One cap, two jobs: it covers the neck of a spin concentrator, and when the device is spun upside down it catches up to 100 µl of concentrate, even in a 25° rotor. Sizes are in mm from the cap's mouth.

- Neck: 12.3 outside, 17.1 long, standing on a flange 15.6 across that stops the cap. A groove in the neck lets air past. The cap should hold by friction and come off by hand, below 30 N.
- Tube, for the reverse spin: it is pushed over the cap's closed end. Its bore is 14.75 at the rim and narrows 0.5° a side; the rim is 16.75 outside. It must stay on lightly and stop with 20 of the cap inside. The stop carries 300 N.

The cap may be 40 long and must pass a 17 bore. The concentrate should be visible. Protein buffers and 70% ethanol touch it. Volume: 500,000 a year.

Friction on a full ring would vary sharply with small size errors, so the grip is local. Two pads inside the mouth measure 12.15 across, 0.15 tight, and spring the cap oval. Elsewhere it clears the neck, by 0.1 on the diameter at the neck's top.

Outside, two ribs 14.95 across grip the tube 0.2 tight. They sit 45° round from the pads, where the oval neither widens nor narrows the cap. They touch only after 12.7 of travel, so the tube starts freely. A band 16.2 across and 9 high stops the rim, leaving 20 of the 29 length inside.

Inside, the closed end lies about 11 beyond the neck and finishes in a smooth cone. It should hold some 110 µl at 25°, to be tested.

Clear polycarbonate shows the concentrate and flexes without cracking. The part is injection moulded with a 1.0 wall, 1.75 through the band, and gated at the tip, so no weld line crosses the grip. The pads undercut the core by 0.24 a side, so the outer mould must open first and the cap is then stripped off the core. If the whole mouth stretched, 0.47 on 12.6 would be 3.7%, above the 2% or so to which polycarbonate is usually stripped. With only two pads the mouth springs partly oval and stretches less, but the risk stands: the first mouldings must show that the pads come off unmarked, and that the band, which packs through the thinner wall, has not sunk. If the pads suffer, two slides in the core must form them.

The part in CadQuery (millimetres):

```python
"""Recovery cap."""

from math import radians, tan
import cadquery as cq

draft_angle = 0.5
side_draft = tan(radians(draft_angle))
wall = 1.0
lead_in = 0.5
height, barrel_d = 81, 12.3
neck_z = 63.9
cap_l, cap_cone, cap_tip_d, band_d, band_h = 29, 5, 5, 16.2, 9
cap_play, cap_tight = 0.1, 0.15  # on the diameter: at the top of the neck, and across the pads
pad_z, pad_l, pad_land, pad_angle = 3, 5, 1.2, 30
grip_d, grip_land, grip_l, grip_angle = 14.95, 7, 11, 15  # the ribs
grip_turn = 45  # from the pads, where these neither widen nor narrow the cap
cap_d = barrel_d + cap_play + 2 * (height - neck_z) * side_draft + 2 * wall
knee_r = 2
band_top_r = band_d / 2 - band_h * side_draft


def pair(profile, angle, turned=0):
    """Two opposite arcs of a profile that is revolved about the axis."""
    arc = (
        cq.Workplane("XZ")
        .polyline(profile)
        .close()
        .revolve(angle, (0, 0, 0), (0, 1, 0))
        .rotate((0, 0, 0), (0, 0, 1), turned - angle / 2)
    )
    return arc.union(arc.rotate((0, 0, 0), (0, 0, 1), 180))


def cup(d, length, cone, tip_d):
    """A drafted round shell with a conical end, mouth down."""
    knee = length - cone
    outline = (
        cq.Sketch()
        .polygon([(0, 0), (d / 2, 0), (d / 2 - knee * side_draft, knee), (tip_d / 2, length), (0, length), (0, 0)])
        .vertices("not (<X or <Y)")
        .fillet(knee_r)
    )
    return (
        cq.Workplane("XZ")
        .placeSketch(outline)
        .revolve(360, (0, 0, 0), (0, 1, 0))
        .faces("<Z")
        .shell(-wall)
    )


in_wall, pad_r, grip_r = (cap_d - wall) / 2, (barrel_d - cap_tight) / 2, grip_d / 2
pad = [
    (pad_r + lead_in, pad_z - pad_l / 2),
    (pad_r + lead_in, pad_z + pad_l / 2),
    (pad_r, pad_z + pad_land / 2),
    (pad_r, pad_z - pad_land / 2),
]
rib = [
    (in_wall, band_h),
    (grip_r, band_h),
    (grip_r - grip_land * side_draft, band_h + grip_land),
    (in_wall, band_h + grip_l),
]
band = (
    cq.Workplane("XZ")
    .polyline([(in_wall, 0), (band_d / 2, 0), (band_top_r, band_h), (in_wall, band_h)])
    .close()
    .revolve(360, (0, 0, 0), (0, 1, 0))
)
cap = (
    cup(cap_d, cap_l, cap_cone, cap_tip_d)
    .union(band)
    .edges("<Z")
    .edges(cq.selectors.RadiusNthSelector(0))
    .chamfer(lead_in)
    .union(pair(pad, pad_angle))
    .union(pair(rib, grip_angle, grip_turn))
)

result = cap
```
